- Holds the stator and lower rotor bearing of a frameless servo motor, true to the gear below.
- Datum: the lower seating face, z up; angles from a common zero.
- Below: a ring 74 mm across with a 60 mm bore. Screw heads on a 54 mm circle inside it reach z = −2.6. A 2 mm index pin stands 2.5 mm proud at 33.75 mm radius, 10°.
- Bearing: 12 × 21 × 5, bonded, underside at z = 1.5.
- Stator: 60 mm across, 10 mm long, bonded, underside at z = 9.5. Its coils reach 4.5 mm past each end, within 56.4 mm diameter.
- Rotor gap: 0.6 mm a side.
- Above: a cover seats at z = 25 with a 62 mm spigot 1.5 mm long, and is keyed by a 2 mm pin at 33.75 mm radius, 105°.
- Four M3 screws pass through the stack on a 67.5 mm circle, first at 45°.
- A 1.6 mm cable climbs the outside at 157.5°, inside a 76 mm case.
- Heat: 19 W from the windings, leaving through the outer wall.
- Quantity: 40 a year.

With a rotor gap of 0.6 mm, stator, bearing and gear must share one axis. I turn the 60 mm spigot, the stator bore and the bearing seat in one chucking, with the blank held by a stub below the spigot, so that a grooving tool reaches the spigot and the lower seating face from the side. The room for the coils round the bearing boss is milled afterwards.

6061 conducts the windings' heat well. The wall is 7 mm thick, which also takes the 3.4 mm holes for the through screws. The stator stands on a ledge 1.3 mm wide that stops 0.5 mm short of the copper. Below it the 4 mm floor leaves the coils 1 mm of air.

The spigot is a ring 2 mm long, so it ends 0.6 mm above the screw heads beneath it. The bearing's bore is 21.02 mm, for a bonded ring. A half-round channel, cut with 6 mm diameter down the outside, passes the cable.

The model, in CadQuery:

```python
"""Motor housing."""

import math
import cadquery as cq

CLEAR = {2.5: 2.9, 3: 3.4, 4: 4.5, 5: 5.5, 6: 6.6}  # clearance holes, ISO 273 medium
DRILL_POINT = 140
EDGE = 0.5  # lead-in chamfers and broken edges
FINE_EDGE = 0.3
GLUE = 0.05  # on the diameter of bonded seats
PILOT_PLAY = 0.01  # H7/h6, on every pilot that centres the gear
BEARING_PLAY = 0.02  # H7, on the seats in which a ball bearing's outer ring is bonded or floats
INDEX_D = 2
INDEX_SEAT = 3.5
INDEX_HOLE = 2.4
INDEX_DEEP = 3
INDEX_AT = 10
SPLINE_OD = 60
SPLINE_PCD = 54
STACK_D, TIE_R, TIE_N, TIE_START = 74, 33.75, 4, 45
GAUGE_WAY = 157.5
GAUGE_WAY_D = 6
GAUGE_WAY_R = 37
STATOR_OD = 60
MOTOR_TURN = 105
BALL_OD = 21
BALL_W = 5
MOTOR_H, MOTOR_FLOOR, MOTOR_LIP, MOTOR_LIP_D, MOTOR_BOSS_D, STATOR_AT, COIL_ROOM, MOTOR_SPIGOT = 25, 4, 1.5, 17.5, 27, 9.5, 58.4, 2
SHIELD_SPIGOT_D = 62


def polar(r, angle):
    return r * math.cos(math.radians(angle)), r * math.sin(math.radians(angle))


def broken(corners):
    """An outline from corners (r, z) or (r, z, chamfer)."""
    points = []
    for before, here, after in zip(corners[-1:] + corners, corners, corners[1:] + corners[:1]):
        for other in (before, after) if len(here) > 2 else ():
            share = here[2] / math.dist(here[:2], other[:2])
            points.append((here[0] + (other[0] - here[0]) * share, here[1] + (other[1] - here[1]) * share))
        if len(here) == 2:
            points.append(here)
    return points


def turned(points):
    """A piece revolved about Z from its half section (r, z)."""
    return cq.Workplane("XZ").polyline(points).close().revolve(360, (0, 0, 0), (0, 1, 0))


def point_of(d):
    return d / 2 / math.tan(math.radians(DRILL_POINT / 2))


def drilled(d, depth):
    """A blind hole that ends in the drill's point."""
    return turned([(0, 0), (d / 2, 0), (d / 2, -depth), (0, -depth - point_of(d))])


GAUGE_NOTCH = polar(GAUGE_WAY_R, GAUGE_WAY)
RIM_INDEX = polar(TIE_R, INDEX_AT)
STATOR_INDEX = polar(TIE_R, MOTOR_TURN)  # the stator is bonded in with its Hall leads at this pin
COIL_SEAT_R = COIL_ROOM / 2 - 0.5  # leaves a ledge for the stator
MOTOR_SECTION = [(MOTOR_LIP_D / 2, 0, FINE_EDGE), (SPLINE_PCD / 2, 0), (SPLINE_PCD / 2, -MOTOR_SPIGOT), ((SPLINE_OD - PILOT_PLAY) / 2, -MOTOR_SPIGOT, EDGE), ((SPLINE_OD - PILOT_PLAY) / 2, 0), (STACK_D / 2, 0),
                 (STACK_D / 2, MOTOR_H, EDGE), (SHIELD_SPIGOT_D / 2, MOTOR_H, FINE_EDGE), (SHIELD_SPIGOT_D / 2, MOTOR_H - 2), ((STATOR_OD + GLUE) / 2, MOTOR_H - 2, EDGE), ((STATOR_OD + GLUE) / 2, STATOR_AT),
                 (COIL_SEAT_R, STATOR_AT), (COIL_SEAT_R, MOTOR_FLOOR), (MOTOR_BOSS_D / 2, MOTOR_FLOOR), (MOTOR_BOSS_D / 2, MOTOR_LIP + BALL_W), ((BALL_OD + BEARING_PLAY) / 2, MOTOR_LIP + BALL_W, FINE_EDGE),
                 ((BALL_OD + BEARING_PLAY) / 2, MOTOR_LIP), (MOTOR_LIP_D / 2, MOTOR_LIP)]

tie_holes = cq.Workplane("XY").polarArray(TIE_R, TIE_START, 360, TIE_N).circle(CLEAR[3] / 2).extrude(MOTOR_H)
gauge_way = cq.Workplane("XY").moveTo(*GAUGE_NOTCH).circle(GAUGE_WAY_D / 2).extrude(MOTOR_H)
index_seat = drilled(INDEX_D, INDEX_SEAT).translate((*STATOR_INDEX, MOTOR_H))
index_hole = drilled(INDEX_HOLE, INDEX_DEEP).rotate((0, 0, 0), (1, 0, 0), 180).translate((*RIM_INDEX, 0))

result = (
    turned(broken(MOTOR_SECTION))
    .cut(tie_holes)
    .cut(gauge_way)
    .cut(index_seat)
    .cut(index_hole)
)
```
